- Front panel of a tool chest's top compartment, above the drawers. It holds two latches and seats the lid's front edge.
- Datum: x from centre, y rearward from mid-depth, z up from the bench.
- Corner posts cover its front at y = -108.3 beyond x = ±239. The side panels' rims leave it x ±252.8 above z = 189.
- The drawer opening's top is z = 138. The compartment floor's underside is z = 138.7, starting at y = -105.6.
- The lid's front edge fills y = -108.3 to -106.2 and lands at z = 190. Dust must stay out.
- Latches at x = ±192.5, each on two 4 mm rivets 13 mm to either side, at z = 171.7. Shut, each pulls upward with about 300 N.
- A jig pins in the latch holes to place the lid's fittings.
- 50,000 a year.

Each latch rivet takes about 150 N, so its hole in 0.7 mm sheet bears 150/(4 × 0.7) = 54 MPa. DC01 of that thickness is enough, and the folds along both edges stiffen the face between the posts.

From the bottom up, the section is:
- a flange 14 mm deep, on which the compartment floor rests and is spot welded;
- the flat face, 52 mm high, for the latches;
- a ledge 6.5 mm deep at z = 190, where the lid lands;
- a rim 15 mm high, hemmed to 2.1 mm, which stands 3 mm behind the lid's edge and sheds dust.

The panel is 505 mm long, so it slips between the side panels' rims.

All bends run lengthwise, so one progressive die does the whole part. It also pierces the four 4.2 mm holes, which serve the drilling jig as well. Powder coat follows welding.

The part in CadQuery (millimetres):

```python
"""Band."""

import cadquery as cq

X, Y = 260, 109                                   # half width, half depth
SEAM = 190
HEAD = 138
T = 0.7                                           # panel sheet, and the inside radius of its bends
FACE = Y - T                                      # the panel's front lies behind the corner posts
INSIDE = FACE - T
RELIEF = 1
LAP = 14
LEDGE, RIM = 6.5, 15                              # stepped rim under the lid
HEM, HEM_LEG = 3 * T, 4.4                         # open hems
RIVET_HOLE = 4.2
LATCHES = (-192.5, 192.5)
LATCH_RIVET_X = 13
BASE_RIVET_Y = -18.3


def latch_holes(y):
    return [(x + side * LATCH_RIVET_X, SEAM + y) for x in LATCHES for side in (-1, 1)]


half = X - LEDGE - RELIEF
edge = LEDGE - INSIDE
top = SEAM + RIM

band = (
    cq.Workplane("YZ", origin=(-half, 0, 0))
    # inner face, from the lap up to the hem
    .moveTo(LAP - FACE, HEAD + T)
    .lineTo(-INSIDE + T, HEAD + T)
    .tangentArcPoint((-T, T))
    .lineTo(-INSIDE, SEAM - 2 * T)
    .tangentArcPoint((T, T))
    .lineTo(edge - 2 * T, SEAM - T)
    .tangentArcPoint((2 * T, 2 * T))
    .lineTo(edge, top - HEM / 2)
    .tangentArcPoint((-HEM, 0))
    .lineTo(edge - HEM, top - HEM_LEG)
    # outer face, back down to the lap
    .lineTo(edge - HEM + T, top - HEM_LEG)
    .lineTo(edge - HEM + T, top - HEM / 2)
    .tangentArcPoint((HEM - 2 * T, 0))
    .lineTo(edge - T, SEAM + T)
    .tangentArcPoint((-T, -T))
    .lineTo(-INSIDE + T, SEAM)
    .tangentArcPoint((-2 * T, -2 * T))
    .lineTo(-FACE, HEAD + 2 * T)
    .tangentArcPoint((2 * T, -2 * T))
    .lineTo(LAP - FACE, HEAD)
    .close()
    .extrude(2 * half)
)

rivet_holes = (
    cq.Workplane("XZ", origin=(0, -INSIDE, 0))
    .pushPoints(latch_holes(BASE_RIVET_Y))
    .circle(RIVET_HOLE / 2)
    .extrude(T)
)

result = band.cut(rivet_holes)
```
